This is the link between shoulder and elbow of a welding robot, 600 a year. Both reducers bolt to its inner side. The shoulder's output is 160 mm across, with nine M10 on a 138 circle and three on 100. The elbow's is 750 mm up and 46 mm further inward, 140 across, with six M14 in two rows 84 apart at 28 pitch. Peak torques are 3,062 and 1,029 N·m.

The arm swings 90° forward and 85° back. A fixed stop sleeve, 46 across, stands 127 mm from the shoulder axis, 56° behind upright. It must run free and be caught about 2° beyond each end, at up to 42 kN. The elbow's 25 mm stop pin sits 61 behind and 98 below the elbow axis. The cables enter on the outer side in a 31 mm conduit, which ends at a tie bridge 185 mm up. From there they climb inside in a soft sleeve, about 20 mm across, and leave on the outer side. An 18 mm welding cable runs up the outside in two saddles, each on two M5 screws 30 mm apart. Both reducers hold grease.

A hollow link with cables inside and two precise hubs is a cored casting. Ductile iron is stiff, cheap and tough enough for a stop's blow, and at 600 a year a sand pattern is the right tooling.

Between the hubs the arm is a closed box, about 135 mm wide at its waist, with walls of 10 to 11 mm. A window at each end of the outer side lets the cables in and out. The same windows give access to the reducer screws, which pass through webs of 25 and 28 mm.

Both reducer seats open to the inner side, so one set-up bores them and keeps the axes parallel. Each has an O-ring groove for the grease.

A 48 mm track curves round the shoulder hub and lets the 46 mm sleeve run free; its closed ends catch it. The elbow's stop pin is pressed 28 mm deep into solid iron. The arm is painted, with its seats masked.

The part in CadQuery (millimetres):

```python
"""Lower arm, upright. The origin is on the shoulder axis, 168 mm inward of the shoulder reducer's seat; x points forward, y inward and z up to the elbow."""

import math
import cadquery as cq


def ring(circle, count, start=0):
    """Evenly spaced places on a circle of that diameter."""
    return [polar(circle / 2, start + 360 * k / count) for k in range(count)]


def polar(radius, angle):
    return radius * math.cos(math.radians(angle)), radius * math.sin(math.radians(angle))


def moved(points, to, angle=0):
    """Places turned about the origin, then shifted."""
    c, s = polar(1, angle)
    return [(to[0] + c * u - s * v, to[1] + s * u + c * v) for u, v in points]


def rect(u0, u1, v0, v1, r):
    """An outline is a list of circles (u, v, r), counter-clockwise, joined by tangents. This one is a rounded rectangle."""
    return [(u0 + r, v0 + r, r), (u1 - r, v0 + r, r), (u1 - r, v1 - r, r), (u0 + r, v1 - r, r)]


def rounded(*corners):
    """The outline of a counter-clockwise polygon with corners (u, v, radius). Hollow corners get a negative radius."""
    circles = []
    for before, (u, v, r), after in zip(corners[-1:] + corners[:-1], corners, corners[1:] + corners[:1]):
        come, go = math.atan2(v - before[1], u - before[0]), math.atan2(after[1] - v, after[0] - u)
        turn = (go - come + math.pi) % math.tau - math.pi
        r = math.copysign(r, turn)
        du, dv = polar(r / math.cos(turn / 2), math.degrees(come + turn / 2) + 90)
        circles.append((u + du, v + dv, r))
    return circles


ARM_LENGTH = 750
ARM_TOP = (0, ARM_LENGTH)
LEAN_RANGE = (-90, 85)
DRAFT = math.tan(math.radians(1.5))
STOCK = 3  # on machined faces of castings
LEAD = 0.5
PITCH = {3: 0.5, 4: 0.7, 5: 0.8, 6: 1, 8: 1.25, 10: 1.5, 12: 1.75, 14: 2, 16: 2}
CLEAR = {3: 3.4, 4: 4.5, 5: 5.5, 6: 6.6, 8: 9, 10: 11, 12: 13.5, 14: 15.5}
CORD, GROOVE_W, GROOVE_DEPTH = 2.5, 3.6, 2  # O-rings on faces
HUB2_R, HUB3_R, ARM_WALL = 118, 92, 10
HUB2_FACE, HUB2_FLOOR, HUB3_FACE, HUB3_FLOOR = -128, -193, -105, -150
ARM_SIDE = [(0, 0, HUB2_R), (841, 410, -800), (*ARM_TOP, HUB3_R), (-1586, 600, -1500)]
ARM_ROWS = [(-130, -123, -194.5, 1), (-85, -123, -194.5, 1), (-40, -123, -195.5, 1), (40, -123, -209, 7), (120, -130, -242, 20), (220, -172, -282, 40), (330, -197, -304, 52),
            (440, -194, -298, 56), (560, -158, -252, 48), (650, -110, -196, 24), (750, -100, -169, 9), (805, -100, -165, 8), (860, -100, -163, 7)]  # z, inner y, outer y, crown
ARM_SPAN = 125  # half width over which the crown falls
ARM_HOLLOW = (165, 630)
LOWER_WINDOW, UPPER_WINDOW, ARM_EDGE = [(0, -20, 116), (2, 164, 62)], [(0, 608, 40), (*ARM_TOP, 78)], 8  # the lower window's walls run out into the hub's face
PIN_FIT = 0.04
STOP2_R = 127
STOP2_ANGLE = 146
OVERRUN = 1.5
SHOULDER_BUFFER = (46, 37)
TRACK_ENDS = [STOP2_ANGLE - lean + way * OVERRUN for way, lean in zip((-1, 1), LEAN_RANGE[::-1])]
STOP_DOG = rounded((-66, -90, 3), (-62, -124.5, 3), (-36, -124.5, 20), (22, -112, 1))  # it ends the track under the hub
STOP3_R = 116
ARM_PIN, ARM_PIN_AT, ARM_PIN_FACE, ARM_BUFFER = (25, 70, 28), moved([polar(STOP3_R, -122)], ARM_TOP)[0], -116, (40, 42)
ZERO2 = (-38, 137)
ZERO_PIN = 8
NOTCH = 3
RV125N_SPIGOT, RV125N_CARRIER = 186, 160
RV125N_SCREWS = [p for d, a in ((138, 75), (138, 90), (138, 105), (100, 90)) for p in ring(d, 3, a)]
RV40E_SPIGOT, RV40E_CARRIER = 160, 140
RV40E_SCREWS = [(x, z) for x in (-42, 42) for z in (-28, 0, 28)]
CARRIER2_FACE = -168
CARRIER3_FACE = -122
BRIDGE_SPAN = 46
BRIDGE_FEET = [(-BRIDGE_SPAN / 2, 0), (BRIDGE_SPAN / 2, 0)]
ARM_BRIDGE, ARM_BRIDGE_Y = (0, 185), -203
ARM_EARTH = (0, 135)
ARM_EARTH_Y = HUB2_FLOOR + 1
SADDLES = [(-14, -6, -219, 317), (25, -4, -466.5, 360)]  # slope of the arm's back; x, level and z as tilted
SADDLE_FEET = [(-15, 0), (15, 0)]
HUB2_PLUG = (7, -69)
HUB3_PLUGS = [(0, 54), (0, -54)]
CARRIER2_RING = 152
CARRIER3_RING = 126


def area(sizes, at):
    return sizes[0] + at[0], sizes[1] + at[0], sizes[2] + at[1], sizes[3] + at[1]


def arcs(circles, inset=0):
    """Start, middle and end of the arc that an outline takes round each of its circles."""
    circles = [(u, v, r - inset) for u, v, r in circles]
    normals = [math.atan2(b[1] - a[1], b[0] - a[0]) - math.acos((a[2] - b[2]) / math.dist(a[:2], b[:2])) for a, b in zip(circles, circles[1:] + circles[:1])]
    found = []
    for (u, v, r), come, go in zip(circles, normals[-1:] + normals, normals):
        sweep = (go - come) % math.tau if r > 0 else -((come - go) % math.tau)
        found.append([(u + r * math.cos(come + sweep * k), v + r * math.sin(come + sweep * k)) for k in (0, 0.5, 1)])
    return found


def slab(circles, start, end, inset=0):
    """Extrudes an outline along y from one level to another."""
    turns = arcs(circles, inset)
    profile = cq.Workplane("XZ", origin=(0, start, 0)).moveTo(*turns[0][0])
    for (_, middle, last), following in zip(turns, turns[1:] + turns[:1]):
        profile = profile.threePointArc(middle, last).lineTo(*following[0])
    return profile.close().extrude(start - end)


def turned(steps, at=(0, 0)):
    """Revolves a closed section with corners (level, diameter) about the axis along y through at."""
    c, s = polar(1, 233)
    plane = cq.Plane(origin=(at[0], 0, at[1]), xDir=(c, 0, s), normal=(-s, 0, c))
    return cq.Workplane(plane).polyline([(d / 2, level) for level, d in steps]).close().revolve(360, (0, 0), (0, 1))


def ridged(low, high, half, length):
    """The space between two flat faces with draft: they are low and high at the parting, and close in over half to each side of it."""
    fall = DRAFT * half
    corners = [(-half, low + fall), (0, low), (half, low + fall), (half, high - fall), (0, high), (-half, high - fall)]
    return cq.Workplane("XY").polyline(corners).close().extrude(length, both=True)


def seat(mouth, floor, d, at=(0, 0), fit=False, island=0):
    """A round recess; a fit gets a lead at its mouth."""
    outer = [(mouth, d + 2 * LEAD), (mouth - LEAD, d)] if fit else [(mouth, d)]
    return turned([*outer, (floor, d), (floor, island), (mouth, island)], at)


def groove(level, bore, at=(0, 0)):
    """The groove for an O-ring of that bore."""
    middle = bore + CORD
    return seat(level, level - GROOVE_DEPTH, middle + GROOVE_W, at, island=middle - GROOVE_W)


def zero_notch(top, depth, radius, angle, at=(0, 0)):
    """A notch 1 deep in a rim of that radius."""
    ends = moved([polar(radius - 1 + NOTCH / 2 + out, angle) for out in (2 * NOTCH, 0)], at)
    return slab([(*p, NOTCH / 2) for p in ends], top - depth, top)


def stop_track(top, level, radius, first, last, width):
    """A slot with round ends that runs about the shoulder axis."""
    half, middle = width / 2, (first + last) / 2
    return (
        cq.Workplane("XZ", origin=(0, level, 0))
        .moveTo(*polar(radius + half, first))
        .threePointArc(polar(radius + half, middle), polar(radius + half, last))
        .threePointArc(moved([polar(half, last + 90)], polar(radius, last))[0], polar(radius - half, last))
        .threePointArc(polar(radius - half, middle), polar(radius - half, first))
        .threePointArc(moved([polar(half, first - 90)], polar(radius, first))[0], polar(radius + half, first))
        .close()
        .extrude(level - top)
    )


def pilot_drill(kind, d, depth):
    """Diameter and depth of the drill that opens these holes."""
    if kind in ("tap", "nut"):
        return round(d - PITCH[d] + 0.001, 1), depth + (2.5 if kind == "tap" else 3.6) * PITCH[d]
    return (d - 0.2, depth + 1) if kind == "ream" else (d, depth)


def hole_steps(kind, d, depth, sink=None):
    """The section of one hole, below the face that it starts from; sink is the diameter and height of the room above it."""
    drill, deep = pilot_drill(kind, d, depth)
    full = depth + (2 * PITCH[d] if kind == "nut" else 0)
    steps = [(sink[1], 0), (sink[1], sink[0]), (0, sink[0])] if sink else [(0, 0)]
    steps += [(0, d), (-full, d)]
    if drill < d:
        steps += [(-full, drill), (-deep, drill)]
    return steps + [(-deep - 0.3 * drill, 0)]


def holes(side, level, points, kind, d, depth, sink=None):
    """The same hole at each of these places, drilled from that side."""
    out = int(side[0] + "1")
    steps = [(level + out * step, width) for step, width in hole_steps(kind, d, depth, sink)]
    return [turned(steps, p) for p in points]


def machine(body, seats, drilled, tilt=0):
    """Cuts pads and seats, then holes, into the body; tilt is that of the angle plate, about x."""
    for tools in (seats, drilled):
        body = body.newObject([body.val().cut(*[tool.rotate((0, 0, 0), (1, 0, 0), -tilt).val() for tool in tools])])
    return body


def arm_bow(wall=0):
    """The lower arm as seen from the front: bowed outward, crowned outside and nearly flat inside."""
    rows = []
    for z, inner, outer, crown in ARM_ROWS:
        inner, outer = inner - wall, outer + wall
        rows.append(
            cq.Workplane("XY", origin=(0, 0, z))
            .moveTo(-ARM_SPAN, outer + crown)
            .threePointArc((0, outer), (ARM_SPAN, outer + crown))
            .lineTo(ARM_SPAN, inner - DRAFT * ARM_SPAN)
            .lineTo(0, inner)
            .lineTo(-ARM_SPAN, inner - DRAFT * ARM_SPAN)
            .close()
            .val()
        )
    return cq.Workplane(obj=cq.Solid.makeLoft(rows))


def stop_dog():
    return slab(STOP_DOG, HUB2_FLOOR, HUB2_FACE + 10).intersect(ridged(CARRIER2_FACE - 4, HUB2_FACE + STOCK + 1, 70, 130))


def lower_arm_skin():
    skin = slab(ARM_SIDE, -320, -80).intersect(arm_bow())
    skin = skin.faces().sort(lambda f: f.normalAt().y)[0].edges().fillet(ARM_EDGE)
    return skin.union(stop_dog())


def arm_window(outline, floor, gutter, pad_d, pad_at):
    """The screws' face is milled on a pad; round it the cast floor lies lower by the gutter."""
    top, bottom = floor + gutter + 1, floor - STOCK
    return (
        slab(outline, floor + gutter, -330)
        .faces(">Y").edges().fillet(4)
        .cut(turned([(top, 0), (top, pad_d + 6), (bottom, pad_d), (bottom, 0)], pad_at))
        .cut(cq.Workplane("XY").box(120, 74, 86).edges("|X").fillet(3).translate((0, -137, 583)))  # spares the inner wall where the arm bows out
        .intersect(ridged(-322, 0, 130, 900))
    )


def lower_arm_room():
    return (
        slab(ARM_SIDE, -320, -80, inset=ARM_WALL)
        .intersect(slab(rect(-130, 130, *ARM_HOLLOW, 5), -320, -80))
        .intersect(arm_bow(ARM_WALL + 1))
        .union(arm_window(LOWER_WINDOW, HUB2_FLOOR, 0, 172, (0, 0)))
        .union(arm_window(UPPER_WINDOW, HUB3_FLOOR, 3, 130, ARM_TOP))
        .cut(slab(rect(*area((-10, 10, -32, 32), ARM_BRIDGE), 7), ARM_BRIDGE_Y - STOCK, -90))
    )


def hub_room(d, floor, at):
    return turned([(floor + 3 + STOCK, 0), (floor + 3 + STOCK, d), (-72, d), (-69, 0)], at)


ARM_SEATS = [
    seat(HUB2_FACE + 11, HUB2_FACE, 2 * HUB2_R + 70),  # shoulder hub face
    seat(HUB2_FACE, HUB2_FACE - 11, 225),  # room for the case screws
    seat(HUB2_FACE - 11, CARRIER2_FACE + 3, RV125N_SPIGOT + 4),  # room for reducer 2
    seat(CARRIER2_FACE + 3, CARRIER2_FACE, RV125N_CARRIER, fit=True),  # seat of carrier 2
    groove(CARRIER2_FACE, CARRIER2_RING),
    seat(HUB3_FACE + 11, HUB3_FACE, 2 * HUB3_R + 14, ARM_TOP),  # elbow hub face
    seat(HUB3_FACE, CARRIER3_FACE + 3, RV40E_SPIGOT + 4, ARM_TOP),  # room for reducer 3
    seat(CARRIER3_FACE + 3, CARRIER3_FACE, RV40E_CARRIER, ARM_TOP, fit=True),  # seat of carrier 3
    groove(CARRIER3_FACE, CARRIER3_RING, ARM_TOP),
    stop_track(HUB2_FACE, CARRIER2_FACE + 3, STOP2_R, *TRACK_ENDS, SHOULDER_BUFFER[0] + 2),
    seat(HUB3_FACE, ARM_PIN_FACE, ARM_BUFFER[0] + 2, ARM_PIN_AT),  # stop pin seat
    seat(ARM_PIN_FACE, ARM_PIN_FACE - ARM_PIN[2], ARM_PIN[0] - PIN_FIT, ARM_PIN_AT, fit=True),  # stop pin
    zero_notch(HUB3_FACE, 10, HUB3_R, 180, ARM_TOP),
    seat(HUB2_FLOOR - STOCK - 1, HUB2_FLOOR, 182),  # shoulder screw face
    seat(HUB3_FLOOR - STOCK - 1, HUB3_FLOOR, 140, ARM_TOP),  # elbow screw face
    slab(rect(*area((-15, 15, -34, 34), ARM_BRIDGE), 10), ARM_BRIDGE_Y, ARM_BRIDGE_Y - STOCK - 1),  # tie bridge seat
]
ARM_HOLES = [
    *holes("+Y", CARRIER2_FACE + 3, [ZERO2], "ream", ZERO_PIN, 22),  # zero pin
    *holes("+Y", CARRIER2_FACE, RV125N_SCREWS, "drill", CLEAR[10], 29),  # carrier 2 screws
    *holes("+Y", CARRIER3_FACE, moved(RV40E_SCREWS, ARM_TOP), "drill", CLEAR[14], 32),  # carrier 3 screws
    *holes("-Y", HUB2_FLOOR, [HUB2_PLUG], "nut", 8, 25),  # grease plug
    *holes("-Y", HUB3_FLOOR, moved(HUB3_PLUGS, ARM_TOP), "nut", 8, 28),  # grease plugs
    *holes("-Y", ARM_BRIDGE_Y, moved(BRIDGE_FEET, ARM_BRIDGE, 90), "tap", 5, 10),  # tie bridge screws
    *holes("-Y", ARM_EARTH_Y, [ARM_EARTH], "tap", 5, 10, (16, 8)),  # earth screw
]

arm = (
    lower_arm_skin()
    .cut(lower_arm_room())
    .cut(hub_room(182, CARRIER2_FACE, (0, 0)))
    .cut(hub_room(156, CARRIER3_FACE, ARM_TOP))
)
arm = machine(arm, ARM_SEATS, ARM_HOLES)
for slope, x, y, z in SADDLES:
    saddle_seat = slab(rect(*area((-26, 26, -11, 11), (x, z)), 5), y, y - 6)
    saddle_screws = holes("-Y", y, moved(SADDLE_FEET, (x, z)), "nut", 5, 14)
    arm = machine(arm, [saddle_seat], saddle_screws, slope)

result = arm
```
